A spur wheel drives a hollow shaft in a robot's wrist train. Its datum is the end face of the bearing beside it.

- Pinion: module 2, 52 teeth, 20° pressure angle, 140 mm away, its teeth 7 to 25 mm from the datum
- Shaft: 34.98 mm, with a key 10 mm wide and 22 long, centred 12 mm from the datum and standing 2.3 mm out
- Held between the bearing's inner ring (39.3 mm outside at its face) and a circlip 24 mm from the datum
- Another shaft's end, 55 mm in diameter, turns at its own speed in the datum plane round that bearing; it must not be touched
- 39 N m at peak; pitch line 21.5 m/s; oil bath
- Teeth can't be ground in our shop
- 300 a year

The centre distance sets the count: 140 mm at module 2 is 140 teeth in all, so this wheel has 88. A 16 mm face lies inside the pinion's 18 mm with 1 mm to spare at each side.

Tooth force is 39 / 0.088 = 443 N, and the flank pressure about 310 MPa before dynamic factors. That is modest, so the hard case of a quenched gear isn't needed. At 21.5 m/s accuracy matters more, and quenching would warp teeth that can't be ground. I use 42CrMo4: turned, keyway broached, bore ground, teeth hobbed on that bore and then nitrided.

The hub makes the wheel 24 mm wide, which fills the space between circlip and bearing. It is 52 mm across and leaves 6 mm of metal over the keyway. Its last millimetre steps down to 39 mm, so it bears on the inner ring alone and stays 1 mm clear of the other shaft.

The part in FreeCAD (millimetres):

```python
"""J5 gear. The bearing's end face, from which the brief measures, lies at z = 238, and the wheel extends from it toward -z. Each pinion's z counts from that pinion's own end."""

import math
import FreeCAD as App
import Part
from FreeCAD import Vector

LEAD = 0.5
SHAFT = 35
WIDTH, HEIGHT = 10, 2.3  # DIN 6885-3 keyway: width, height above the shaft
BACKLASH = 0.04
MODULE, COUNT = 2, 88
Z0, Z1 = 214, 230  # toothed rim
SHOULDER, END = 237, 238


def polar(radius, angle, z):
    return Vector(radius * math.cos(math.radians(angle)), radius * math.sin(math.radians(angle)), z)


def half_tooth(module, count, radius):
    """Half the angle that a 20 degree involute tooth takes at this radius."""
    involute = lambda a: math.tan(a) - a
    base = module * count / 2 * math.cos(math.radians(20))
    return math.degrees((math.pi / 2 - BACKLASH) / count + involute(math.radians(20)) - involute(math.acos(min(base / radius, 1))))


def tooth_gaps(m, n, z0, z1):
    """What the hob takes from a blank; a tooth stands on +x."""
    radii, edges = [m * (n / 2 + k) for k in (-1.25, 0, 1.1)], []
    flank = lambda k, way: [polar(r, 360 * k / n + way * half_tooth(m, n, r), z0) for r in radii]
    for k in range(n):
        rising, falling = flank(k, -1), flank(k, 1)[::-1]
        edges += [
            Part.Arc(*rising).toShape(),
            Part.LineSegment(rising[-1], falling[0]).toShape(),
            Part.Arc(*falling).toShape(),
            Part.LineSegment(falling[-1], flank((k + 1) % n, -1)[0]).toShape(),
        ]
    toothed = Part.Face(Part.Wire(edges)).extrude(Vector(0, 0, z1 - z0))
    return Part.makeCylinder(radii[-1] + m, z1 - z0, Vector(0, 0, z0)).cut(toothed)


def tip(module, count):
    return module * (count + 2)


rim, hub, boss, bore = tip(MODULE, COUNT) / 2, 52 / 2, 39 / 2, SHAFT / 2

# Half section (r, z)
section = [
    (bore + LEAD, Z0), (rim - LEAD, Z0), (rim, Z0 + LEAD),
    (rim, Z1 - LEAD), (rim - LEAD, Z1), (hub, Z1),
    (hub, SHOULDER - LEAD), (hub - LEAD, SHOULDER), (boss, SHOULDER),
    (boss, END - LEAD), (boss - LEAD, END), (bore + LEAD, END),
    (bore, END - LEAD), (bore, Z0 + LEAD),
]
points = [Vector(r, 0, z) for r, z in section]
profile = Part.Face(Part.makePolygon(points + points[:1]))

# Start the revolution in the middle of a tooth gap, so that its seam splits no tooth
profile.rotate(Vector(0, 0, 0), Vector(0, 0, 1), 180 / COUNT)
blank = profile.revolve(Vector(0, 0, 0), Vector(0, 0, 1), 360)

keyway = Part.makeBox(bore + HEIGHT + 0.1, WIDTH, END - Z0, Vector(0, -WIDTH / 2, Z0))

result = blank.cut(tooth_gaps(MODULE, COUNT, Z0, Z1)).cut(keyway)
Part.show(result)
```
